First gear after the motor of a walking toy. It turns the drive through a right angle, 2.8 : 1, and drives the next wheel 3.2 : 1.

- Datum: this gear's axis, and the plane across it that holds the motor's axis; left is plus.
- Motor pinion: 10 teeth, module 0.5, 6.2 mm over its tips, upright above the gear's axis, from 5.7 to 10.7 mm away. Its 2 mm shaft ends 4 mm away.
- Next wheel: 32 teeth, 10.5 mm below, from −1 to 1.5 mm. Its hub, 3.8 mm across, runs on to −4.8 mm.
- It turns on a fixed steel pin, 2 mm across, between case faces at −9.05 and 2.2 mm. The left face has a recess, 5 mm across and 0.6 mm deep.
- 2,750 rpm; 2 mN m running, up to 3.5 mN m when the drive's clutch slips.
- Dry rooms, no upkeep. 100,000 a year.

At 2,750 rpm on a plain steel pin, with tooth loads of about 1 N, injection-moulded acetal does the whole job in one piece: crown, pinion and hub.

The crown has 28 teeth between radii of 6.8 and 7.7 mm. They stand 1.2 mm high and mesh 1.0 mm deep with the motor's pinion. Their tips thin from 0.39 to 0.21 mm going outward, following the space that the pinion leaves. The disc behind them is 15.8 mm across, so it passes the next gear's hub with 0.7 mm to spare.

The same side carries a 10-tooth pinion, which spans the full width of the next wheel.

A crown gear meshes badly if it tilts. The hub therefore runs back to −9 mm, for 11 mm of bearing length in all. With a 2.12 mm bore the tilt stays near 0.6°, and the end play behind the hub is 0.05 mm. The mould's gate is on the pinion's end, where its scar turns in the case's recess.

The part in CadQuery (millimetres):

```python
"""Crown gear. Its flanks follow what the motor's pinion sweeps out; its long hub keeps it square on its pin."""

from math import acos, cos, pi, radians, sin, tan
import cadquery as cq

RIB_DRAFT = 0.55
MODULE, PRESSURE_ANGLE, SHIFT, BACKLASH = 0.5, 20, 0.4, 0.08
ADDENDUM, DEDENDUM = 1.2, 1.4  # in modules: long teeth stay in mesh through the play of pins and journals
PINION_TEETH = 10
CROWN_TEETH = 28
CROWN_X = (-9, -4.9, -3.3, 2)  # the end of its hub, its back, the root of its teeth and the end of its pinion
CROWN_TOOTH = [(6.8, 0.84, 0.39), (7.2, 1.03, 0.31), (7.7, 1.14, 0.21)]  # radius, and thickness at the foot of the flank and at the tip
CROWN_TOOTH_H = 1.2
CROWN_FLANK_H = 0.8
GEAR_BORE = 2.12
GEAR_BOSS_D = 4.6


def flipped(points):
    return [(-u, *rest) for u, *rest in points]


def whole(points):
    """A symmetric outline from its half."""
    return [*points, *flipped([p for p in points if p[0]])[::-1]]


def gear_outline(workplane, teeth, shift, turn):
    """An involute gear's outline, with the middle of a tooth at the angle turn."""
    pitch, alpha = MODULE * teeth / 2, radians(PRESSURE_ANGLE)
    base, root, tip = pitch * cos(alpha), pitch + MODULE * (shift - DEDENDUM), pitch + MODULE * min(shift + ADDENDUM, ADDENDUM)
    thick = MODULE * (pi / 2 + 2 * shift * tan(alpha)) - BACKLASH / 2
    foot = base  # a pinion's flank is radial below its base circle

    def flank(radius, middle, way):
        lean = acos(min(base / radius, 1))
        angle = middle + way * (thick / (2 * pitch) + tan(alpha) - alpha - tan(lean) + lean)
        return radius * cos(angle), radius * sin(angle)

    for k in range(teeth):
        middle = radians(turn + 360 * k / teeth)
        first = flank(root, middle, -1)
        workplane = workplane.lineTo(*first) if k else workplane.moveTo(*first)
        workplane = (
            workplane.lineTo(*flank(foot, middle, -1))
            .threePointArc(flank((foot + tip) / 2, middle, -1), flank(tip, middle, -1))
            .lineTo(*flank(tip, middle, 1))
            .threePointArc(flank((foot + tip) / 2, middle, 1), flank(foot, middle, 1))
            .lineTo(*flank(root, middle, 1))
        )
    return workplane.close()


start, back, root, end = CROWN_X
tip = root + CROWN_TOOTH_H
sections = [
    cq.Wire.makePolygon(
        [cq.Vector(x, y, r) for y, x in whole([(low / 2, root - 0.1), (low / 2, tip - CROWN_FLANK_H), (high / 2, tip)])],
        close=True,
    )
    for r, low, high in CROWN_TOOTH
]
tooth = cq.Workplane(obj=cq.Solid.makeLoft(sections, True))

# the disc and its drafted hub
disc_r = CROWN_TOOTH[-1][0] + 0.2
hub_r = GEAR_BOSS_D / 2
crown = (
    cq.Workplane("XY")
    .polyline([
        (start, 0),
        (start, hub_r),
        (back, hub_r + (back - start) * tan(radians(RIB_DRAFT))),
        (back, disc_r),
        (root, disc_r),
        (root, 0),
    ])
    .close()
    .revolve(360, (0, 0, 0), (1, 0, 0))
)

# the pinion, with a tooth straight down
pinion = gear_outline(cq.Workplane("YZ", origin=(root - 0.1, 0, 0)), PINION_TEETH, SHIFT, -90).extrude(end - root + 0.1)
crown = crown.union(pinion)

for k in range(CROWN_TEETH):
    crown = crown.union(tooth.rotate((0, 0, 0), (1, 0, 0), 360 * (k + 0.5) / CROWN_TEETH))

bore = cq.Workplane("YZ", origin=(start - 1, 0, 0)).circle(GEAR_BORE / 2).extrude(end - start + 2)
result = crown.cut(bore)
```
